Design the piece that carries a hydraulic wheel drive beside the tyre of a heavy, slow vehicle and hangs from a horizontal steering plate. Taking the wheel axis as datum, the underside of that plate is 370 above it and 340 wide. The drive bolts to the outer face with eight M16 screws on a 270 circle, the first 22.5° from horizontal, and its pilot sits in a turned ring of 232 outside diameter. The tyre's mid-plane is 200 outboard of the outer face. The wheel carries up to 120 kN. Nothing may hang lower than 200 below the axis. Yearly need: 48, for wet and gritty docks.

The wheel load acts well outboard, so this plate works in bending all the way up to its joint with the steering plate. From the tyre's mid-plane to the middle of a 60 plate is 230, which makes 120 kN x 0.23 m = 27.6 kN m. Across 340 x 60 that gives 135 MPa, against a yield of 335 for S355 this thick. This sets the thickness, and the top edge needs a weld right through it.

I flame cut it from plate: 60 is thick, the outline is simple, and a casting pattern would not pay at 48 a year. The sides run straight down at the full 340. Below the axis the plate closes in corners of 165 radius and ends at 175, inside the ground limit.

The hole is 232.2, an easy fit for the turned ring, which holds the accurate seat. That leaves only 0.1 a side, and a flame cut through 60 plate strays by 1 or more, so the hole is cut about 6 under size and bored out. Eight 17.5 holes pass the M16 screws; they are too narrow to flame cut through 60, and are drilled in the same setting.

CAD program (CadQuery, mm):

```python
"""Upright. Carries the hub drive, inboard of the tyre. Welded right through to the knuckle plate: 135 MPa with 120 kN on the wheel.

The origin is on the wheel axis, in the inner face; y points down and z outboard, so the welded top edge is at y = -370."""

import cadquery as cq
from math import cos, radians, sin

WHEEL_D = 680
KNUCKLE_Z = 760


def polar(radius, angle, x=0, y=0):
    return (x + radius * cos(radians(angle)), y + radius * sin(radians(angle)))


def bolt_circle(diameter, count, start=0, x=0, y=0):
    return [polar(diameter / 2, start + 360 * k / count, x, y) for k in range(count)]


KNUCKLE_PLATE_T = 50
UPRIGHT_H = KNUCKLE_Z - KNUCKLE_PLATE_T - WHEEL_D / 2
UPRIGHT_T = 60
UPRIGHT_OUTLINE = [(-170, -UPRIGHT_H), (170, -UPRIGHT_H), (170, 175), (-170, 175)]
UPRIGHT_CORNER_R = 165
UPRIGHT_MOTOR_D, UPRIGHT_MOTOR_HOLES = 232.2, [(0, 0)]
UPRIGHT_BOLT_D, UPRIGHT_BOLT_HOLES = 17.5, bolt_circle(270, 8, 22.5)

result = (
    cq.Workplane("XY")
    .polyline(UPRIGHT_OUTLINE)
    .close()
    .extrude(UPRIGHT_T)
    .edges("|Z")
    .edges(">Y")
    .fillet(UPRIGHT_CORNER_R)
    .faces(">Z")
    .workplane(origin=(0, 0, UPRIGHT_T))
    .pushPoints(UPRIGHT_MOTOR_HOLES)
    .hole(UPRIGHT_MOTOR_D)
    .pushPoints(UPRIGHT_BOLT_HOLES)
    .hole(UPRIGHT_BOLT_D)
)
```
